Design the rear plate of a small pulse-jet. It joins the hot tubes to the intake and holds the engine's rear end. Datum: rear face and engine axis; positions are (right, up).

In front, a 25 × 1.5 mm stainless mixing tube butts on at (0, 14), 13 mm ahead of the rear face. Round it a 102 × 1 jacket starts 10 mm ahead. Outside, a 135 × 0.8 guard slips over, with three M4 screws at 0, 120 and 240° from the top, 5 mm ahead.

Behind, the intake manifold covers the plate from −2 to 46 up and uses M5 screws at (±12, 39), (±41, 39) and (±41, 5). A mounting plate with a 96 mm opening takes M6 at (±40, −42) and bears 180 N in jolts.

At least 13 cm² of cooling air must pass into the jacket. The tube brings about 17 W of heat. 100 a year.

Two tubes are welded to this plate and it lives next to a fire, so it is 304 like them. It is turned from a slice of bar, then drilled and tapped in a jig.

The rim is 133.3 mm, a slip fit in the guard, and 10 mm thick, which gives the M4 screws metal all round. A 99 mm spigot, 3 mm high, centres the jacket for welding, and its face is where the mixing tube butts. The port is 22 mm, the tube's own bore, so the charge meets no step.

The manifold blocks the upper half, so the air comes in below: three 25 mm holes on a 34 mm radius, 14.7 cm² in all. They end 46.5 mm from the axis, inside both the mounting plate's opening and the jacket. About 5 mm of metal stays between them. The air passes the plate first and carries off the 17 W.

All M5 and M6 threads go right through, which is simpler to tap in stainless than blind holes.

The model, in build123d:

```python
"""Engine head. It stands off from the fire, in the stream of cooling air.

z runs back along the engine's axis, and the rear face lies at z = 214; x is up and y is to the left, seen from behind.
"""

from math import cos, radians, sin, tan
from build123d import *

COLLAR_X = -195
HEAD_X = 214
CHAMBER_GUARD_D = 135
GUARD_T = 0.8
GUARD_SCREWS = (0, 120, 240)
COLLAR_T = 10
SPIGOT_L = 3
FIRE_WALL = 1.5
MIXER_D = 25
LINER_D = 102
INLET_D = 25
PORT_UP = 14
MANIFOLD_SCREWS = [(k * x, y) for x, y in ((12, 39), (41, 39), (41, 5)) for k in (-1, 1)]
BRACKET_SCREWS = [(-40, -42), (40, -42)]
PITCH = {3: 0.5, 4: 0.7, 5: 0.8, 6: 1, 8: 1.25, 10: 1.5}
TAP_DRILL = {3: 2.5, 4: 3.3, 5: 4.2, 6: 5, 8: 6.8, 10: 8.5}
HIGH = (Align.CENTER, Align.CENTER, Align.MAX)


def polar(r, angle, centre=(0, 0)):
    return centre[0] + r * cos(radians(angle)), centre[1] + r * sin(radians(angle))


def section(points):
    """Half the section of a turned piece, through corners (r, z) or (r, z, chamfer)."""
    corners, path = [Vector(p[0], 0, p[1]) for p in points], []
    for k, corner in enumerate(corners):
        size = points[k][2] if len(points[k]) > 2 else 0
        path += [corner + (corners[j] - corner).normalized() * size for j in (k - 1, (k + 1) % len(corners))] if size else [corner]
    return Face(Wire.make_polygon(path))


def drill(spots, d, depth):
    """Flat-ended holes from each spot along its -z."""
    with Locations(*spots):
        Cylinder(d / 2, depth, align=HIGH, mode=Mode.SUBTRACT)


def drilled_depth(size, depth, pitch=None):
    return depth + round(3 * (pitch or PITCH[size]))


def tap(spots, size, depth, pitch=None):
    """Blind tapped holes from each spot along its -z, with the tap drill's run-out and its 140 degree point."""
    core, floor = (size - pitch if pitch else TAP_DRILL[size]) / 2, -drilled_depth(size, depth, pitch)
    hole = section([(0, 0), (size / 2, 0), (size / 2, -depth), (core, -depth), (core, floor), (0, floor - core * tan(radians(20)))])
    with Locations(*spots):
        add(Solid.revolve(hole, 360, Axis.Z), mode=Mode.SUBTRACT)


def facing(origin, normal, x_dir=None):
    return Plane(origin=origin, x_dir=x_dir, z_dir=normal).location


def radial(r, angle, z):
    return facing((*polar(r, angle), z), (*polar(1, angle), 0), (0, 0, 1))


def on_head(point):
    """A point given to the right of the engine's axis and above it."""
    return point[1], -point[0]


HEAD_FRONT = HEAD_X - COLLAR_T
CHAMBER_SCREWS_X = (COLLAR_X + COLLAR_T / 2, HEAD_X - COLLAR_T / 2)
COOLING_HOLES = [polar(34, 180 + 52 * k) for k in (-1, 0, 1)]

rim, liner, step = CHAMBER_GUARD_D / 2 - GUARD_T - 0.05, LINER_D / 2 - 1.5, HEAD_FRONT - SPIGOT_L
with BuildPart() as part:
    revolve(section([(0, step), (liner, step, 0.5), (liner, HEAD_FRONT), (rim, HEAD_FRONT, 0.5), (rim, HEAD_X, 0.5), (0, HEAD_X)]), Axis.Z)
    drill([Pos(PORT_UP, 0, HEAD_X)], MIXER_D - 2 * FIRE_WALL, HEAD_X - step)
    drill([Pos(*hole, HEAD_X) for hole in COOLING_HOLES], INLET_D, HEAD_X - step)
    for size, screws in ((5, MANIFOLD_SCREWS), (6, BRACKET_SCREWS)):
        drill([Pos(*on_head(screw), HEAD_X) for screw in screws], size, HEAD_X - step)
    tap([radial(rim, angle, CHAMBER_SCREWS_X[1]) for angle in GUARD_SCREWS], 4, 9)

result = part.part
```
